A three-member ball slide carries one side of a rack shelf's tray, and this is its fixed member; 40,000 a year. Distances run from its back face, its centre line and the shelf's front plane. It bolts to a flat bracket through 5 mm holes 214 and 310 mm back, on a ledge 20.5 mm below centre, with 20.6 mm free above. Two rows of 4 mm balls, centred 7.8 mm out and 17.47 mm above and below, carry the middle member. They bear 74 N and 16 N m, and run in a cage that must not fall out at the front. The middle member's web starts 2.9 mm out. After 120 mm its 1 mm stop, centred 1.95 mm out, must be halted 203 mm back against 410 N. A spring fork, 6.6 mm between its arms and 1.4 to 2.9 mm out, must catch 46.5 mm back. A rubber bumper needs holding by the 8.2 x 5.6 mm pocket in its foot, 340 to 345.6 mm back; the foot ends 4.5 mm out, and the cushion on it, up to 14 mm out, has a hollow 10 mm wide over the pocket. Everything ends before 354 mm.

The section is the same all along, so I roll form it from 1 mm S235 strip and plate it in black zinc. Each lip is a hollow of 2.03 mm radius with flanks at 35 degrees on both sides, so the balls are held sideways as well as up and down.

The middle member passes 1.9 mm from this web. That rules out screw heads, so two 4 mm holes take clinch studs with flush heads.

All stops are pressed from the web. A bridge 1.45 mm high and 8 mm long ends square at 203 mm. Its flat top is about 7 mm wide and 1 mm thick, so 410 N gives about 59 MPa. A low 6 mm tab at the very front meets the fork. At the rear a tab stands up as a post, 8 mm wide at the neck and 9.4 mm over the barbs, which start 4.6 mm out, just above the bumper's foot.

The front end of each raceway is pressed flat after the cages are in, and keeps them there.

CAD program (CadQuery, mm):

```python
"""Outer member."""

from math import copysign, cos, radians, sin, tan
import cadquery as cq

STUD_HOLE = 4
SLIDE_H = 41
STRIP_T = 1
OUTER_Y = 46
OUTER_END = 351
OUTER_STUD_Y = (214, 310)
BALL_D = 4
BALL_PLAY = 0.03
RACE_R = BALL_D / 2 + BALL_PLAY
FLANK = 35  # slope of both sides of every raceway
BALL_U = 7.8
OUTER_BALL_V = SLIDE_H / 2 - STRIP_T - RACE_R
LIP_REACH = 2.4
STAKE_L, STAKE_W, STAKE_V = 2.5, 5.8, 0.55  # a raceway's end is pressed flat, to this far from the balls' centres, and keeps the cage in
STOP_W, STOP_V = 14, 5.5  # across the roots, and the place of the foot of the bridge's ramp
BRIDGE_Y, BRIDGE_L, BRIDGE_H = 195, 8, 1.45
BLOCK_PLAY = 0.1
OUTER_HOLD_Y = 46.5  # face of the outer tab; so far forward that its fork stays clear of the bridge while the bumper gives
HOLD_W = 6
TAB_GAP = 1.2
TAB_R = 1.5
LANCE_L = 4
LANCE_RISE = 22
POST_Y, POST_W, BARB = 343.5, 8, 0.7  # barbed post for the bumper, behind the cushion's stroke
BUMPER_STEP_U = 4.5
BUMPER_PLAY = 0.1
POST_TIP_U = STRIP_T / 2 + TAB_R + OUTER_END - POST_Y - TAB_R * radians(90)


def lance(face, way, width):
    """A low tab whose tip, at y = face, points to the rear (way 1) or the front (-1) and rises toward +u."""
    rise = radians(LANCE_RISE)
    reach = (TAB_R + STRIP_T / 2) * sin(rise) + (LANCE_L - TAB_R * rise) * cos(rise)
    return face - way * reach, way * LANCE_L, LANCE_RISE, width


OUTER_HOLD = lance(OUTER_HOLD_Y, -1, HOLD_W)
POST = (POST_Y, OUTER_END - POST_Y, 90, POST_W + 2 * BARB)
WEB_U = STRIP_T / 2
BRIDGE = [(WEB_U + BRIDGE_H, STOP_V - BRIDGE_H), (WEB_U, STOP_V), (WEB_U, STOP_W / 2 + TAB_GAP / 2)]


def raceway(v, *ends):
    """Middle line of two flanks that hold a ball from above, from one u to another."""
    apex = v + (RACE_R + STRIP_T / 2) / cos(radians(FLANK))
    return [(u, apex - abs(u - BALL_U) * tan(radians(FLANK))) for u in (ends[0], BALL_U, ends[1])]


def both_sides(half):
    return [(u, -v) for u, v in reversed(half)] + half


def strip(workplane, corners, radii):
    """Outline of a bent strip, from the corners of its middle line and the inside radii of its bends."""
    points = [cq.Vector(*corner) for corner in corners]
    ways = [(b - a).normalized() for a, b in zip(points, points[1:])]
    normals = [cq.Vector(-way.y, way.x) for way in ways]

    def side(offset):
        line = [points[0] + normals[0] * offset]
        for i, radius in enumerate(radii):
            corner, r = points[i + 1], radius + STRIP_T / 2
            half = ways[i].getAngle(ways[i + 1]) / 2
            inward = (ways[i + 1] - ways[i]).normalized()
            line += [
                corner - ways[i] * (r * tan(half)) + normals[i] * offset,
                corner + inward * (r / cos(half) - r) + (normals[i] + normals[i + 1]).normalized() * offset,
                corner + ways[i + 1] * (r * tan(half)) + normals[i + 1] * offset,
            ]
        return line + [points[-1] + normals[-1] * offset]

    left, right = side(STRIP_T / 2), side(-STRIP_T / 2)[::-1]
    outline = workplane.moveTo(left[0].x, left[0].y)
    for line in (left, right):
        if line is right:
            outline = outline.lineTo(line[0].x, line[0].y)
        for i in range(1, len(line) - 1, 3):
            outline = outline.lineTo(line[i].x, line[i].y).threePointArc(line[i + 1], line[i + 2])
        outline = outline.lineTo(line[-1].x, line[-1].y)
    return outline.close()


def rail(corners, radii, front, rear):
    """A section in x and z that runs from y = front to y = rear."""
    return strip(cq.Workplane("XZ", origin=(0, rear, 0)), corners, radii).extrude(rear - front)


def bent_tab(root, length, rise, width):
    """A tab that bends up out of the web; it starts a little inside the web."""
    way, rise = copysign(1, length), radians(rise)
    bend = TAB_R * tan(rise / 2)
    straight = abs(length) - TAB_R * rise + bend
    corners = [
        (WEB_U, root - way * STRIP_T),
        (WEB_U, root + way * bend),
        (WEB_U + straight * sin(rise), root + way * (bend + straight * cos(rise))),
    ]
    return strip(cq.Workplane("XY"), corners, [TAB_R - STRIP_T / 2]).extrude(width / 2, both=True)


# rolled section
outer = rail(
    both_sides(raceway(OUTER_BALL_V, WEB_U, BALL_U + LIP_REACH)),
    [RACE_R, STRIP_T, STRIP_T, RACE_R],
    OUTER_Y,
    OUTER_END,
)

# windows of the tabs and of the bridge, and the stud holes
for root, length, _, width in (OUTER_HOLD, POST):
    reach = length + copysign(TAB_GAP, length)
    window = cq.Workplane("YZ").center(root + reach / 2, 0).rect(abs(reach), width + 2 * TAB_GAP).extrude(STRIP_T)
    outer = outer.cut(window)
outer = outer.cut(
    cq.Workplane("YZ").center(BRIDGE_Y + BRIDGE_L / 2, 0).rect(BRIDGE_L + 2 * TAB_GAP, STOP_W).extrude(STRIP_T)
)
outer = outer.cut(
    cq.Workplane("YZ").pushPoints([(y, 0) for y in OUTER_STUD_Y]).circle(STUD_HOLE / 2).extrude(STRIP_T)
)

# tabs and bridge
outer = outer.union(bent_tab(*OUTER_HOLD)).union(bent_tab(*POST))
outer = outer.union(rail(both_sides(BRIDGE), [STRIP_T] * 4, BRIDGE_Y, BRIDGE_Y + BRIDGE_L))

# staked raceways
seat = cq.Workplane("XY", origin=(BALL_U, OUTER_Y + STAKE_L / 2, OUTER_BALL_V + STAKE_V))
pressed = seat.box(STAKE_W, STAKE_L, RACE_R + STRIP_T - STAKE_V + BLOCK_PLAY, centered=(True, True, False))
flat = seat.box(STAKE_W, STAKE_L, STRIP_T, centered=(True, True, False))
outer = outer.cut(pressed).cut(pressed.mirror("XY"))
outer = outer.union(flat).union(flat.mirror("XY"))

# the post's neck, barbs and lead-in
neck, head, barb_u = POST_W / 2, POST_W / 2 + BARB, BUMPER_STEP_U + BUMPER_PLAY
trim = (
    cq.Workplane("XZ", origin=(0, OUTER_END, 0))
    .polyline([(0, neck), (barb_u, neck), (barb_u, head), (POST_TIP_U, neck), (POST_TIP_U, head + BARB), (0, head + BARB)])
    .close()
    .extrude(OUTER_END - POST_Y)
)
outer = outer.cut(trim).cut(trim.mirror("XY"))

result = outer
```
